- Rear cover of an operator console; it comes off to reach the screen's wiring.
- The console's case is 352 mm wide and 382 mm high, with outer corners of 9.5 mm radius. The cover closes it flush with these edges.
- Datum: centre of the case's back.
- Inside the case's edge runs a welded steel frame, 4 mm thick, with an opening of 318 × 358 mm. It has M4 threads at ±166 mm across and ±150 mm in height.
- A moving glue head stops about 100 mm behind the cover. That space is kept for a hand, so the cover must add as little depth as it can.
- No load but handling; lint must stay out.
- 120 a year.

Depth decides the shape: the cover is one flat sheet, because any flange or dish to the rear would eat into the hand's room. The frame behind it already stiffens its edge, so it needs no folds of its own.

I use 1.5 mm DC01, laser cut to 352 × 382 mm with 9.5 mm corners, and powder coated. That is the case's own outline, so the edges run flush and the sheet overlaps the frame all round against lint.

Four 4.5 mm holes match the frame's M4 threads. Low button heads keep the screws under 3 mm proud. So thin a sheet gives a screw little length to stretch, and it would work loose, so each gets a ribbed lock washer under its head.

The model, in build123d:

```python
"""Console back."""

from build123d import *

RIGHT = (1, 0, 0)
BACK = (0, 1, 0)
SIDES = (-1, 1)
CUT = Mode.SUBTRACT
BELOW = (Align.CENTER, Align.CENTER, Align.MAX)


def facing(way, points):
    """Seats of screws or fittings, with their heads toward way."""
    return [Plane(origin=p, x_dir=(0, way[0], 0) if way[0] else RIGHT, z_dir=way).location for p in points]


def on(places, seats):
    """The same seats at each of several places."""
    return [place * seat for place in places for seat in seats]


def local(place, seats):
    """Seats as the piece that stands at place sees them."""
    return [place.inverse() * seat for seat in seats]


def sunk(seats, depth):
    return [seat * Pos(0, 0, -depth) for seat in seats]


def corners(a, b):
    return [(i * a, j * b) for i in SIDES for j in SIDES]


CLEARANCE = {3: 3.4, 4: 4.5, 5: 5.5, 6: 6.6}  # ISO 273
SHEET = 1.5
POST_X = 952
POST_Y = -595
CONSOLE_W = 352
CONSOLE_H = 382
CONSOLE_D = 80
CONSOLE_Z = 1110
CONSOLE_R = 8
AT_CONSOLE = Pos(POST_X, POST_Y, CONSOLE_Z)
AT_CONSOLE_BACK = AT_CONSOLE * Pos(0, CONSOLE_D / 2, CONSOLE_H / 2)
BACK_SCREWS = on([AT_CONSOLE_BACK], facing(BACK, [(x, 0, z) for x, z in corners(166, 150)]))


def bore(seats, d, deep, start=0):
    with Locations(*sunk(seats, start)):
        Cylinder(d / 2, deep, align=BELOW, mode=CUT)


def clear(seats, m, deep, start=0):
    bore(seats, CLEARANCE[m], deep, start)


def rounded(w, h, r):
    with BuildSketch() as s:
        RectangleRounded(w, h, r)
    return s.sketch


def along(axis, section, ends, mode=Mode.ADD):
    """Extrudes a section between two values of x, y or z; it is drawn in the other two."""
    plane, sign = {"x": (Plane.YZ, 1), "y": (Plane.XZ, -1), "z": (Plane.XY, 1)}[axis]
    extrude(plane.offset(sign * ends[0]) * section, ends[1] - ends[0], dir=plane.z_dir * sign, mode=mode)


with BuildPart() as p:
    along("y", rounded(CONSOLE_W, CONSOLE_H, CONSOLE_R + SHEET), (-SHEET, 0))
    clear(local(AT_CONSOLE_BACK, BACK_SCREWS), 4, SHEET)

result = p.part
```
